Carry the whole lid lock of a centrifuge as one unit under the housing's deck. The datum is the hook's pivot, x to the right, heights upward. The hook swings in a plane 8 mm behind the frame, on a pivot with a 4 mm shank. Its tail has a tab at x −37 to −35, 5 mm high, which must rest with its lower edge at −4 and be free to lift 7 mm. A solenoid, 16 mm deep, fixes by M3 screws at x 36.5 and 51.5, height 16. Two microswitches take M2 screws 6.5 mm apart, centred at (−6.5, 18.2) and (−31.5, −9.8). A pin is pressed into the plunger from behind at (12, 16). Two housing bosses face down at height 31, x ±22, 20 mm ahead of the hook. A pull on the lid lifts the hook with 34 N. Leads need tying. 4,000 a year.

Hook, solenoid and switches must keep their places relative to each other, so one sheet holds them all: 1.9 mm steel, laser cut, bent once and zinc plated. The switches' four holes are tapped M2, as their screws have no nuts; the program draws them at the thread's full 2 mm.

The upright web takes the pivot, solenoid and switches. A flange 60 mm wide turns forward at the top and screws to the housing. A pull on the lid presses this flange against the bosses. The 34 N acts 20 mm behind the screws, which gives at most 680 N mm, or about 21 MPa across their holes.

A 7 × 13 mm window lets the hook's tab through. Its lower edge is the hook's stop, so no extra part is needed, and its height leaves over 1 mm above the lifted tab. A 4.5 mm hole in line with the plunger's pin lets an anvil support the plunger while the pin is pressed in. Two pairs of 3 mm holes take cable ties. The flange's screw holes lie 6 mm clear of the bend.

The part in build123d (millimetres):

```python
"""Lock frame, in the housing's coordinates: the hook swings about x 0, z 54 in the plane y -51, and -y is forward."""

from build123d import *

CLEAR_D = 3.4
STRIKER_Y = -52
STRIKER_Z = 78
SHEET_T = 1.9
HOOK_Y = STRIKER_Y + 1
PIVOT_Z = 54
FRAME_Y, FRAME_Z, BEND_R = HOOK_Y - 8, 85, 2  # its rear face, its top face
FRAME_W, FLANGE_Y = 60, FRAME_Y - 17
FRAME_SCREWS = [(x, FRAME_Y - 12) for x in (-22, 22)]
PIVOT_D = 4
TAIL_X = -37
TAIL_Z = PIVOT_Z - 4
WINDOW = (7, 13)
PULL_X = 12
PULL_Z = 70
SOLENOID_X, SOLENOID = 29, (30, 16, 15)
SOLENOID_SCREWS = [(SOLENOID_X + x, PULL_Z) for x in (7.5, 22.5)]
ANVIL_D = 4.5  # a hole in front of the plunger's pin, for the press's anvil and a drift
SENSOR_GAP = 0.8
SENSOR_HOLES = [(-3.25, -5), (3.25, -5)]
SENSORS = [(-6.5, STRIKER_Z - SENSOR_GAP, 1), (TAIL_X + 5.5, TAIL_Z - SENSOR_GAP, -1)]
SENSOR_SCREWS = [(x + dx, z + dz) for x, z, _ in SENSORS for dx, dz in SENSOR_HOLES]
TIES, TIE_D = [(11, 60), (50, 55)], 3
TIE_HOLES = [(x, z + dz) for x, z in TIES for dz in (-3.5, 3.5)]


def rounded(corners):
    """A face from corners (x, y, radius)."""
    with BuildSketch() as face:
        Polygon(*[c[:2] for c in corners], align=None)
        for x, y, r in corners:
            if r:
                fillet(face.vertices().sort_by_distance((x, y, 0))[0], r)
    return face.sketch if face.face().normal_at().Z > 0 else Sketch([-face.face()])


def frame_web(top):
    """The lock frame's web (x, z) up to the bend, which starts at top, with the tab's window and the holes for solenoid, ties and anvil."""
    half, left, right, low, foot = FRAME_W / 2, TAIL_X - 6, SOLENOID_X + SOLENOID[0], PIVOT_Z - 7, TAIL_Z - 9.5
    with BuildSketch() as web:
        add(rounded([(left, foot, 3), (-20, foot, 3), (-13, low, 3), (right, low, 3), (right, PULL_Z + 8, 3), (half, PULL_Z + 8, 1.5),
                     (half, top, 0), (-half, top, 0), (-half, PULL_Z - 3, 1.5), (left, PULL_Z - 3, 3)]))
        with Locations((TAIL_X + 1.5, TAIL_Z)):
            RectangleRounded(*WINDOW, 1, align=(Align.CENTER, Align.MIN), mode=Mode.SUBTRACT)
        for places, d in ((SOLENOID_SCREWS, CLEAR_D), (TIE_HOLES, TIE_D), ([(PULL_X, PULL_Z)], ANVIL_D)):
            with Locations(places):
                Circle(d / 2, mode=Mode.SUBTRACT)
    return web.sketch


def elbow(leg):
    """The section of a bend at the end of a sheet that lies along +x from the origin: its leg rises to y = leg."""
    outer = BEND_R + SHEET_T
    return rounded([(1, 0, 0), (1, SHEET_T, 0), (-BEND_R, SHEET_T, BEND_R), (-BEND_R, leg, 0), (-outer, leg, 0), (-outer, 0, outer)])


top = FRAME_Z - BEND_R - SHEET_T
with BuildPart() as frame:
    with BuildSketch(Plane.XZ.offset(-FRAME_Y)):
        add(frame_web(top))
        for places, d in ((SENSOR_SCREWS, 2), ([(0, PIVOT_Z)], PIVOT_D + 0.1)):
            with Locations(places):
                Circle(d / 2, mode=Mode.SUBTRACT)
    extrude(amount=SHEET_T)
    with BuildSketch(Plane((0, FRAME_Y, top), x_dir=(0, 0, -1), z_dir=(-1, 0, 0))):
        add(elbow(FRAME_Y - FLANGE_Y))
    extrude(amount=FRAME_W / 2, both=True)
    with Locations([(x, y, FRAME_Z) for x, y in FRAME_SCREWS]):
        Hole(CLEAR_D / 2 + 0.1, SHEET_T)

result = frame.part
```
